People stand a 3 kg thruster on its tail, on concrete and gravel. The first thing to touch the ground is the end of a polished, anodised aluminium nut, which chips. Put a wear point there.

- The nut's pointed end is cut off flat at 8.2 mm across; this flat is the datum.
- A hole on the axis is reamed to 5 mm for a depth of 5 mm.
- A 4 mm cross hole for a tommy bar, its axis 6.5 mm below the flat, cuts into the reamed hole from 4.5 mm down. The bar must still pass.
- The nut's curved flank should run on without a ledge.
- It must stay in place in sea water, through knocks and propeller wash, without a tool slot or a thread.
- Load: the thruster's weight, 30 N, and the blows of setting it down.
- 500 a year.

Repeated blows on concrete need a tough metal without a coating to chip, and sea water narrows that to stainless steel. The tip is 316, turned from bar: first the knurled stem, then the head.

The head is 8.2 mm across, the same as the nut's flat end, so there is no ledge. A 0.3 mm rim keeps its edge from being a feather. From there a shallow cone rises to a point rounded at 3 mm, 1.5 mm above the flat. The round point spreads a blow better than a sharp one.

Blows pass through the head's underside into the nut's flat, not through the stem. The stem only holds: it is 5.02 mm over the knurl, a 0.02 mm press in the 5 mm hole. At 4 mm long it stops 1 mm short of the reamed depth, so the head always seats, and 0.5 mm short of the cross hole, so the tommy bar still passes. Its end has a 0.3 mm chamfer to start it straight.

The press alone doesn't keep sea water out, which comes in under the head and through the cross hole. The knurl cuts the anodising in the hole, and bare aluminium against wet stainless steel corrodes, so in time a dry stem would work loose. The hole's wall, the whole stem and the head's underside are therefore coated with epoxy before the tip is pressed in. The epoxy fills the knurl and covers the stem's end. What runs into the cross hole is wiped out before it cures, so that the tommy bar still passes.

The model, in build123d:

```python
"""Nut tip. Takes the knocks when the thruster is stood on its tail."""

from math import atan2, cos, sin, tan
from build123d import *

EDGE = 0.3  # broken edge
TIP_D, TIP_RIM, TIP_H, TIP_ROUND = 8.2, 0.3, 1.7, 3  # a shallow cone with a round point
TIP_STEM_D, TIP_STEM_L, TIP_PRESS = 5, 4, 0.02  # the stem is knurled, and pressed in wet with epoxy
TIP_SLOPE = atan2(TIP_H - TIP_RIM, TIP_D / 2)
TIP_BLEND = (TIP_ROUND * sin(TIP_SLOPE), TIP_H - TIP_ROUND * sin(TIP_SLOPE) * tan(TIP_SLOPE))  # (radius, z) where cone and point meet
TIP_TOP = TIP_BLEND[1] + TIP_ROUND * (1 - cos(TIP_SLOPE))

stem = TIP_STEM_D + TIP_PRESS
line = [(0, TIP_TOP), (0, -TIP_STEM_L), (stem - 2 * EDGE, -TIP_STEM_L), (stem, EDGE - TIP_STEM_L), (stem, 0), (TIP_D, 0), (TIP_D, TIP_RIM)]
with BuildPart() as tip:
    with BuildSketch(Plane.XZ):
        with BuildLine():
            Polyline(*[(d / 2, z) for d, z in line], TIP_BLEND)
            RadiusArc(TIP_BLEND, line[0], -TIP_ROUND)
        make_face()
    revolve(axis=Axis.Z)

result = tip.part
```
